- Joins two 8 mm air hoses to two 6 mm hoses on a robot's forearm; the lines stay separate.
- Datum: centre of a flat seat, 40.7 mm along the arm and 76.7 mm across, its corners rounded to 7.4 mm, with M6 threads 28 mm to each side.
- From the rear: two fittings with M12 x 1.5 threads, 8 mm long, 15 mm across flats.
- To the front: two swivel elbows with M5 threads, 4 mm long.
- Air at 6 bar; tugs from the hoses as the wrist moves.
- Slurry mist and dust.
- 1,000 a year.

Two straight air ways and two screws need no casting. I saw the block from aluminium flat bar, 38.1 × 25.4 mm, to a length of 76 mm. Its sides lie just within those of its seat; only its square corners stand out, by nearly 2 mm over the seat's rounded ones, which does no harm. Aluminium doesn't rust in the mist.

The lines run 11 mm either side of the middle. That leaves nearly 5 mm between the corners of the two rear fittings, and almost 8 mm of metal between each inlet thread and its screw hole. They lie 15 mm above the seat, so a fitting's hexagon turns freely over it.

Each way is drilled from both ends: 22 mm deep from the rear and 18 mm from the front. Together that is 40 mm in a 38.1 mm block, so the two holes meet without a cross drilling that would need a plug.

The model, in CadQuery:

```python
"""Air block."""

import math
import cadquery as cq

DRILL_POINT = 0.3  # height of the 118 degree point, in diameters
PITCH = {3: 0.5, 4: 0.7, 5: 0.8, 6: 1, 8: 1.25, 10: 1.5, 12: 1.75, 16: 2, 20: 2.5, 24: 3}
CLEARANCE = {3: 3.4, 4: 4.5, 5: 5.5, 6: 6.6, 8: 9, 10: 11, 12: 13.5, 16: 17.5, 20: 22, 24: 25}


def tapped(origin, inward, d, engaged, depth, pitch=0):
    """A tapped hole that runs from its mouth along the direction inward."""
    pitch = pitch or PITCH[d]
    length = math.ceil(engaged + 2 * pitch)
    drill = round(d - pitch + 0.001, 1)
    profile = [
        (0, 0),
        (0, d / 2),
        (length, d / 2),
        (length, drill / 2),
        (depth, drill / 2),
        (depth + DRILL_POINT * drill, 0),
    ]
    plane = cq.Plane(origin=origin, xDir=inward, normal=(0, 0, 1))
    return cq.Workplane(plane).polyline(profile).close().revolve(360, (0, 0), (1, 0))


AIR_BLOCK_SCREWS = [(0, -28), (0, 28)]
AIR_BLOCK_L, AIR_BLOCK_W, AIR_BLOCK_H, AIR_PORT_Y = 38.1, 76, 25.4, 11

body = (
    cq.Workplane("XY")
    .box(AIR_BLOCK_L, AIR_BLOCK_W, AIR_BLOCK_H, centered=(True, True, False))
    .faces(">Z")
    .workplane(origin=(0, 0, AIR_BLOCK_H))
    .pushPoints(AIR_BLOCK_SCREWS)
    .hole(CLEARANCE[6])
)

for y in (-AIR_PORT_Y, AIR_PORT_Y):
    inlet = tapped((-AIR_BLOCK_L / 2, y, 15), (1, 0, 0), 12, 9, 22, 1.5)
    outlet = tapped((AIR_BLOCK_L / 2, y, 15), (-1, 0, 0), 5, 5, 18)
    body = body.cut(inlet).cut(outlet)

result = body
```
